The table of a welding positioner turns on this spindle, and 45 mm pipe passes through it. All depths are from the table's face, downward.

- Table: 12 mm thick, 62 mm bore, held by four M8 screws on an 83 mm circle that reach 25 mm deep.
- Copper slip ring: 12 to 53 mm, 99 mm bore, with a 102.4 mm recess in its lowest 2 mm. It must not slip when 100 K warmer.
- Shaft seal for a 75 mm land: 54 to 64 mm.
- Taper roller bearings, 65 mm bore: 66 to 83 and 100 to 117 mm.
- Gear, 65 mm bore, 6 mm key: 117 to 133 mm. Lock nut M65 × 2 to 147 mm.
- Cover: 150 to 152 mm, 59 mm hole. Spatter must leave below it.

Loads: 1 kN sideways, 100 mm above the face; 61 N m of torque. 200 a year.

The pipe sets the size. A 50 mm bore clears 45 mm pipe, and the 65 mm bearings leave 7.5 mm of wall. Bending at the bearing shoulder is 166 N m on a modulus of 17,500 mm³, under 10 MPa, so plain C45 is ample. It is turned from hollow bar; seal land, bearing seats and gear seat are ground in one holding so that they run true together.

The nose, 61.96 mm, centres the table and ends flush. Below it a 99.1 mm drum takes the table's M8 threads, 16 mm deep, and the slip ring. Copper outgrows steel by about 0.05 mm over 100 K, half of the 0.1 mm press; knurling adds grip. A 102 mm collar seats the ring's foot.

From the bearings down nothing is larger than their seats, so bearing, gear and nut go on from below. The gear seat is slightly smaller than the bearing seats. A 55 mm tail ends at 157 mm, 5 mm beyond the cover, and drops spatter outside.

The part in FreeCAD (millimetres):

```python
"""Spindle, z upward, with the table's face at z = 99: a depth in the brief is 99 - z. stock is what the lathe leaves for grinding, on the seal's land and on the seats of bearings and gear."""

import math
import FreeCAD as App
import Part
from FreeCAD import Vector

PITCH = {3: 0.5, 4: 0.7, 5: 0.8, 6: 1, 8: 1.25, 10: 1.5, 12: 1.75}
FACE_Z = 99
FACE_T = 12
FACE_SCREWS, FACE_PCD = 4, 83
SPINDLE_BORE = 50
NOSE_D = 62
NOSE_PLAY = 0.04
DRUM_D = 99
DRUM_Z = 46
COLLAR_D = 102
COLLAR_T = 2
DRUM_THREAD_L, DRUM_HOLE_L = 16, 20
RING_PRESS = 0.1
BEARING_BORE = 65
BEARING_T = 17
UPPER_SEAT, LOWER_SEAT = 16, -1  # underside of the upper bearing, top of the lower one
CONE_PRESS = 0.025
CONE_SEAT_END = -16
GEAR_PLAY = 0.03
SEAL_D = 75
SPINDLE_THREAD_FROM = -49
SPINDLE_THREAD_END = -30
TAIL_D, SPINDLE_END = 55, -58  # the tail leads the bore out through the gear cover, so that spatter falls clear of the gears
LEAD_IN = 0.5
GEAR_TOP = LOWER_SEAT - BEARING_T
GEAR_KEY = dict(b=6, length=14, shaft=3.5, hub=2.8)  # DIN 6885 A
GEAR_KEY_Z = GEAR_TOP - 0.5 - GEAR_KEY["length"] / 2


def polar(r, angle):
    return r * math.cos(math.radians(angle)), r * math.sin(math.radians(angle))


def circle_of(count, pcd):
    return [polar(pcd / 2, 360 * k / count) for k in range(count)]


def outline(*corners):
    """A closed outline through (x, z), or (x, z, radius) where a square corner is round."""
    points = [Vector(c[0], 0, c[1]) for c in corners]
    bends = []
    for i, (p, c) in enumerate(zip(points, corners)):
        if len(c) == 3:
            u = (points[i - 1] - p).normalize()
            v = (points[(i + 1) % len(points)] - p).normalize()
            bends.append((p + u * c[2], p + (u + v) * (c[2] * (1 - math.sqrt(0.5))), p + v * c[2]))
        else:
            bends.append((p,))
    edges = []
    for i, bend in enumerate(bends):
        edges.append(Part.LineSegment(bends[i - 1][-1], bend[0]).toShape())
        if len(bend) == 3:
            edges.append(Part.Arc(*bend).toShape())
    return Part.Face(Part.Wire(edges))


def turned(*profile):
    """Revolves an outline of (radius, z) about z."""
    return outline(*profile).revolve(Vector(0, 0, 0), Vector(0, 0, 1), 360)


def pierce(shape, d, t, *places):
    """Holes through a wall t thick, from each place on its face downward."""
    for place in places:
        shape = shape.cut(Part.makeCylinder(d / 2, t, place - Vector(0, 0, t)))
    return shape


stock = 0

bore, nose, drum, collar, c = SPINDLE_BORE / 2, (NOSE_D - NOSE_PLAY) / 2, (DRUM_D + RING_PRESS) / 2, COLLAR_D / 2, LEAD_IN
land, seat, gear, thread, tail = SEAL_D / 2 + stock, (BEARING_BORE + CONE_PRESS) / 2 + stock, (BEARING_BORE - GEAR_PLAY) / 2 + stock, BEARING_BORE / 2, TAIL_D / 2
under, shoulder, core = FACE_Z - FACE_T, UPPER_SEAT + BEARING_T, 8 - PITCH[8]
spindle = turned(
    (bore + c, FACE_Z), (nose - c, FACE_Z), (nose, FACE_Z - c), (nose, under), (drum - c, under), (drum, under - c), (drum, DRUM_Z + COLLAR_T), (collar, DRUM_Z + COLLAR_T),
    (collar, DRUM_Z), (land, DRUM_Z, 0.8), (land, shoulder + 4 * c), (land - c, shoulder), (seat, shoulder), (seat, CONE_SEAT_END), (gear, CONE_SEAT_END - c),
    (gear, SPINDLE_THREAD_END + 4 * c), (thread, SPINDLE_THREAD_END + 2 * c), (thread, SPINDLE_THREAD_FROM + 3 * c), (thread - 3 * c, SPINDLE_THREAD_FROM), (tail, SPINDLE_THREAD_FROM, 0.8),
    (tail, SPINDLE_END + c), (tail - c, SPINDLE_END), (bore + c, SPINDLE_END), (bore, SPINDLE_END + c), (bore, FACE_Z - c))
places = [Vector(x, y, under) for x, y in circle_of(FACE_SCREWS, FACE_PCD)]
spindle = pierce(spindle, 8, DRUM_THREAD_L, *places)  # M8
spindle = pierce(spindle, core, DRUM_HOLE_L, *places)

# the keyway's cutter stands 1 mm proud of the shaft
floor = BEARING_BORE / 2 - GEAR_KEY["shaft"]
half = GEAR_KEY["b"] / 2
top = GEAR_KEY_Z + GEAR_KEY["length"] / 2
bottom = GEAR_KEY_Z - GEAR_KEY["length"] / 2
a, b = Vector(floor, half, bottom + half), Vector(floor, half, top - half)
d, e = Vector(floor, -half, top - half), Vector(floor, -half, bottom + half)
slot = Part.Wire([
    Part.LineSegment(a, b).toShape(),
    Part.Arc(b, Vector(floor, 0, top), d).toShape(),
    Part.LineSegment(d, e).toShape(),
    Part.Arc(e, Vector(floor, 0, bottom), a).toShape(),
])
spindle = spindle.cut(Part.Face(slot).extrude(Vector(GEAR_KEY["shaft"] + 1, 0, 0)))

result = spindle
Part.show(result)
```
